An inductive switch of 1.5 mm range tells whether a gripper's jaw has reached its end position. It needs an adjustable target in the jaw, moved along by turning an M2.5 screw, 25 mm long and plain for 1 mm under its head. Take the screw's axis as datum. The switch's face lies 6.3 mm below it, and the jaw's underside 5.55 mm below. The jaw's slot is 10.3 mm wide up to 2.3 mm below the axis, and both the slot and the switch are centred 2.75 mm to one side of the screw. Above that only a channel 5.3 mm wide remains, centred 0.25 mm to the same side of the screw and reaching 3.15 mm above it. At the outer end a clamp closes the channel down to 3 mm below the axis, and the target should still reach under it. Only the target may trip the switch. Two go into each gripper, which makes 3,000 a year.

The switch must see one piece of steel and ignore the rest, so I step the cam. Its target is 10 mm wide, 4.5 mm long and 2 mm thick, and passes 1 mm from the switch. The nut above it stays 4 mm away, well beyond the 1.5 mm range.

A web 1.5 mm thick joins the two. The target sticks out 3 mm past the nut, and its top lies 3.3 mm below the screw's axis, so it slides under the clamp with 0.3 mm to spare. The nut is 5 mm wide and runs in the narrow channel, which keeps the cam from turning with the screw.

The nut is 4 mm long. Its last millimetre is opened to 2.9 mm for the screw's plain neck, and 3 mm of thread remains. Free-cutting steel suits the small tapped hole and is a full-strength target. The cam is sawn from 10 x 8 mm flat bar, milled and blackened.

The model, in FreeCAD:

```python
"""Switch cam. A nut on the spindle, the M2.5 screw, with a target that reaches outward under the clamp.

The spindle's axis runs along Z at x = -2.75 (SPINDLE_Y), y = 0; the slot and the switch are centred on x = 0.
Y points away from the switch, and Z toward the spindle's head.
SENSOR_Z and CAM_Z are the switch's and the spindle's levels in the gripper; only their difference counts here.
"""

from math import radians, tan

import FreeCAD as App
import Part
from FreeCAD import Vector

DRILL_POINT = 140
SENSOR_Z = -23.8
CAM_Z = -17.5
TARGET_GAP = 1
CAM_WIDTH, CAM_HEIGHT, CAM_LENGTH = 10, 8, 7
TARGET_LENGTH, TARGET_HEIGHT, NUT_LENGTH, NUT_WIDTH, NUT_HEIGHT = 4.5, 2, 4, 5, 5
NUT_Y = (NUT_WIDTH - CAM_WIDTH) / 2
TARGET_DROP = CAM_Z - SENSOR_Z - TARGET_GAP
CAM_SCREW = 2.5
CAM_SCREW_HOLE = 2.9
SPINDLE_Y = -2.75
SPINDLE_NECK = 1


def point_length(d, angle=DRILL_POINT):
    return d / 2 / tan(radians(angle / 2))


def drilled(place, d, depth):
    profile = [(0, 0), (d / 2, 0), (d / 2, depth), (0, depth + point_length(d)), (0, 0)]
    wire = Part.makePolygon([place + Vector(r, 0, -z) for r, z in profile])
    return Part.Face(wire).revolve(place, Vector(0, 0, 1), 360)


nut_x = NUT_Y - NUT_WIDTH / 2
target_z = CAM_LENGTH - TARGET_LENGTH

target = Part.makeBox(CAM_WIDTH, TARGET_HEIGHT, TARGET_LENGTH,
                      Vector(-CAM_WIDTH / 2, -TARGET_DROP, target_z))
# Above the target, only the nut's width remains
nut = Part.makeBox(NUT_WIDTH, NUT_HEIGHT, NUT_LENGTH,
                   Vector(nut_x, CAM_HEIGHT - TARGET_DROP - NUT_HEIGHT, 0))
bridge = Part.makeBox(NUT_WIDTH, CAM_HEIGHT, NUT_LENGTH - target_z,
                      Vector(nut_x, -TARGET_DROP, target_z))
cam = target.multiFuse([nut, bridge]).removeSplitter()

# The spindle's thread, relieved for the plain neck under its head
spindle = Vector(SPINDLE_Y, 0, NUT_LENGTH)
cam = cam.cut(drilled(spindle, CAM_SCREW, NUT_LENGTH))
cam = cam.cut(drilled(spindle, CAM_SCREW_HOLE, SPINDLE_NECK))

result = cam
Part.show(result)
```
